A grip bar with pulse contacts joins a treadmill's two handrails. Its plastic shells need a core that carries a leaning user: 450 N from each hand, 226 mm either side of the middle.

Datum is the bar's axis at mid-length; y points forward, z up. The shells' axis is straight to x = ±140, then runs toward (±356, -40, -20.5). Inside the shells there are 25 mm above this axis and 14 mm below it. The handrails are steel boxes whose inner faces stand at x = ±433 and whose tops, with corners rounded by 4.5 mm, lie at z = -12; the core should meet them near y = -46, z = -23. Four upright 4.8 mm screws clamp the shells through the axis, at (±80, 0, 0) and (±321, -33, -17). Sweat stays outside the shells. Quantity: 3,000 a year.

A round steel tube, 20 x 2 mm, follows the shells' axis and leaves 4 mm below it. Four bends of 12 degrees, on a 60 mm radius, all lie in one plane. The outer two turn against the inner two, so the tube is turned half over in the bender twice, and never by an odd angle. Beyond the last bends it runs straight to the handrails and meets them square, for a plain sawn end. The weld is even but for the tube's top quarter, where the box's corner rounds away and leaves a gap of up to 1.1 mm to fill.

The screws pass through 5.5 mm holes in the top and bottom of the tube, where bending stress is highest. If the handrails gave the ends no hold at all, the moment at the inner holes would be 450 x 207 = 93 N·m. The drilled section has a modulus of about 295 mm³, so the stress is near 320 MPa. That rules out mild steel; S355 stands it, and the welded ends lower the real figure.

The holes are drilled after bending, then the tube is powder coated with the handrail frame.

The part in CadQuery (millimetres):

```python
"""Pulse tube, drawn in its place in the treadmill: the brief's datum is at (0, 1452, 1258), and the axes point the same ways."""

import cadquery as cq

X = cq.Vector(1, 0, 0)
SIDES = (1, -1)
CLEAR = 5.5
SEAM = 1238
ARM = (30, 50, 3, 4.5)
ARM_X = 448
PULSE_Z = 1258
PULSE_Y = 1452
PULSE_KNEE = 140
PULSE_END = 356
GRIP_WAY = cq.Vector(PULSE_END - PULSE_KNEE, -40, SEAM - PULSE_Z - 0.5).normalized()
GRIP = cq.Vector(PULSE_KNEE, PULSE_Y, PULSE_Z)
PULSE_TUBE = (20, 2)
PULSE_SCREWS = [(s * p.x, p.y) for s in SIDES for p in (cq.Vector(80, PULSE_Y, PULSE_Z), GRIP + GRIP_WAY * 185)]


def pulse_path():
    """The steel tube inside the pulse bar, from arm to arm."""
    inner = ARM_X - ARM[0] / 2
    knee = GRIP + GRIP_WAY * ((inner - 45 - PULSE_KNEE) / GRIP_WAY.x)
    half = [GRIP, knee, knee + X * 45]
    points = [cq.Vector(-p.x, p.y, p.z) for p in reversed(half)] + half
    return cq.Wire.makePolygon(points).fillet(3 * PULSE_TUBE[0])


d, wall = PULSE_TUBE
path = pulse_path()
bar = (
    cq.Workplane("YZ", origin=path.startPoint().toTuple())
    .circle(d / 2)
    .circle(d / 2 - wall)
    .sweep(path)
)
screws = (
    cq.Workplane("XY", origin=(0, 0, PULSE_Z))
    .pushPoints(PULSE_SCREWS)
    .circle(CLEAR / 2)
    .extrude(2 * d, both=True)
)

result = bar.cut(screws)
```
